- Seals a signal cable where it enters a motor's encoder cover, and protects its wires from the metal edge.
- Datum: the cover's flat seat, z outward, centred on the cable.
- Below: a slot 10 x 6 with square edges, through a wall 3 to 3.5 thick, but only 2.5 along one long side.
- Above: a plastic block, 28 x 11 with R3.5 corners, stops 1.2 from the seat. Two collars, 4.9 across, come down at x = ±10.5. Its cone is 8.5 wide at the mouth, narrows by 5° a side and is 5.8 deep.
- Cable jacket 6 across, ending above the wall; nine 0.9 mm wires go on, in a bundle 3.8 across.
- Oil and coolant drips, about 80 °C; 30 N pull on the cable.
- 20,000 of these a year.

There are three jobs at one spot: seal the seat, grip the jacket and line the slot. Separate pieces would be three things to lose on the bench, so one NBR moulding does all three. NBR stands oil.

The flat part follows the block's outline and is 1.5 mm thick; closed to 1.2 it is squeezed by 20%. It has holes for the collars.

Above it stands a bush, 9 mm wide at its foot and 5 high, with the same 5° as the cone. The cone is 0.5 mm smaller across, so tightening the block presses the bush onto the jacket all round. How well that holds 30 N is to be tested.

The 6 mm bore ends at the flat part, where the jacket rests on a step. From there a 4.2 mm hole takes the wires. A sleeve fills the slot and reaches 3.4 mm down, over nearly all of its edge.

The part in CadQuery (millimetres):

```python
"""Encoder gasket. A flat gasket, with a bush above that grips the jacket and a sleeve below that lines the cover's slot."""

import cadquery as cq

PLUG_SLOT = (10, 6)
GASKET_T = 1.5
OUTLET_L = 11
OUTLET_W = 28
OUTLET_R = 3.5
OUTLET_SCREW_X = 10.5
OUTLET_COLLAR_D = 4.9
BUSH_D = 9
BUSH_H = 5
BUSH_DRAFT = 5
SLEEVE_L = 3.4
SLEEVE_BORE = 4.2
ENCODER_CABLE_D = 6

OUTLET_SCREWS = [(-OUTLET_SCREW_X, 0), (OUTLET_SCREW_X, 0)]

gasket = (
    cq.Workplane("XY")
    .box(OUTLET_W, OUTLET_L, GASKET_T, centered=(True, True, False))
    .edges("|Z")
    .fillet(OUTLET_R)
    .faces(">Z")
    .workplane()
    .circle(BUSH_D / 2)
    .extrude(BUSH_H, taper=BUSH_DRAFT)
    .faces("<Z")
    .workplane()
    .slot2D(*PLUG_SLOT)
    .extrude(SLEEVE_L)
    .faces(">Z")
    .workplane()
    .hole(ENCODER_CABLE_D, BUSH_H)
    .faces(">Z")
    .workplane()
    .hole(SLEEVE_BORE)
    .faces(">Z")
    .workplane()
    .pushPoints(OUTLET_SCREWS)
    .hole(OUTLET_COLLAR_D)
)

result = gasket
```
